- Needed: 200,000 a year, ten in each air-driven therapy glove.
- Job: a length of air actuator along the back of a finger. Pressure must lengthen it, vacuum shorten it.
- Datum: its axis, z from one end; length 36 mm between the centres of its end joints.
- End joints: hard barbed spigots reach 4.4 mm in. Shank 8.2 or 8.4 mm; barb crest 9.0 or 9.3 mm, at 3.3 mm from the end.
- Outside, holders grip a round 10 mm diameter over the first and last 3 mm, and a clip grips 10 mm over 3 mm at z = 18.
- Cloth and soles come up to 9 mm below the axis.
- Largest motion: the finger bends 90° about a joint 22 mm below the axis. At a fingertip it bends 60°, with only half the length free to stretch.
- Air: +110 kPa to −60 kPa; at least 13 N at 100 kPa.
- 100,000 strokes, sweat, mild soap.

A 90° bend asks for 1.57 × 22 = 34.6 mm from a 36 mm piece, so nearly all of it must be folds. Holders and clip take 9 mm; the other 27 mm carries twelve folds at 2.25 mm, each opening 2.9 mm. At a fingertip six folds open 3.8 mm each, which the life test has to cover.

The folds are 17 mm over the crests, which leaves 0.5 mm above the cloth. With 10 mm grooves the mean diameter is about 13 mm: 133 mm² × 0.1 MPa = 13.3 N. The wall is 0.7 mm, and crests and grooves are rounded.

The cuffs are 8 mm in the bore and 1 mm thick. A 9.0 mm barb stretches them 12%, a 9.3 mm one 16%, and that makes the seal.

Silicone of 80 Shore A is pressed on a ribbed mandrel, which sets both wall and bore, and is blown off it. The necks stretch from 8 to 15.6 mm on the way. The piece is the same from both ends, so it cannot be fitted the wrong way round.

The model, in CadQuery:

```python
"""Finger bellows."""

import math
import cadquery as cq

FOLD_D, NECK_D, BELLOWS_WALL, NECK_BORE = 17, 10, 0.7, 8  # the necks are thicker than the folds
FOLD_PITCH, GROOVE_R = 2.25, 0.15  # on a straight finger; a crest is rounded a wall more than a groove
FINGER_FOLDS = 6
CLIP_L = 6
NARROW_L = 3
SPAN_L = FINGER_FOLDS * FOLD_PITCH
SECTION_L = 2 * SPAN_L + CLIP_L + NARROW_L


def fold_arcs(start, folds, inside):
    """The grooves and crests from one neck to the next: three points on each, as radius and height."""
    low, high = NECK_D / 2 + GROOVE_R, FOLD_D / 2 - GROOVE_R - BELLOWS_WALL  # the arcs' centres
    groove, crest = (GROOVE_R + BELLOWS_WALL, GROOVE_R) if inside else (GROOVE_R, GROOVE_R + BELLOWS_WALL)
    step, rise = FOLD_PITCH / 2, high - low
    slope = math.atan2(rise, step) + math.asin((groove + crest) / math.hypot(step, rise))
    arcs = []
    for k in range(2 * folds + 1):
        turns = {0: (0, slope / 2, slope), 2 * folds: (-slope, -slope / 2, 0)}.get(k, (-slope, 0, slope))
        centre, radius = (high, crest) if k % 2 else (low, -groove)
        if inside and k in (0, 2 * folds):
            centre = NECK_BORE / 2 + groove
        z = start + k * step
        arcs.append([(centre + radius * math.cos(t), z + abs(radius) * math.sin(t)) for t in turns])
    return arcs


def bellows_form(inside=False, beyond=0):
    """The solid within the section's outer or inner face, from the origin along +z; its cuffs may run on."""
    radius = (NECK_BORE if inside else NECK_D) / 2
    starts = [CLIP_L / 2, (SECTION_L + NARROW_L) / 2]
    profile = cq.Workplane("XZ").moveTo(0, -beyond).lineTo(radius, -beyond)
    for start in starts:
        for first, middle, last in fold_arcs(start, FINGER_FOLDS, inside):
            profile = profile.lineTo(*first).threePointArc(middle, last)
    return (
        profile.lineTo(radius, SECTION_L + beyond)
        .lineTo(0, SECTION_L + beyond)
        .close()
        .revolve(360, (0, 0, 0), (0, 1, 0))
    )


result = bellows_form().cut(bellows_form(inside=True, beyond=1))
```
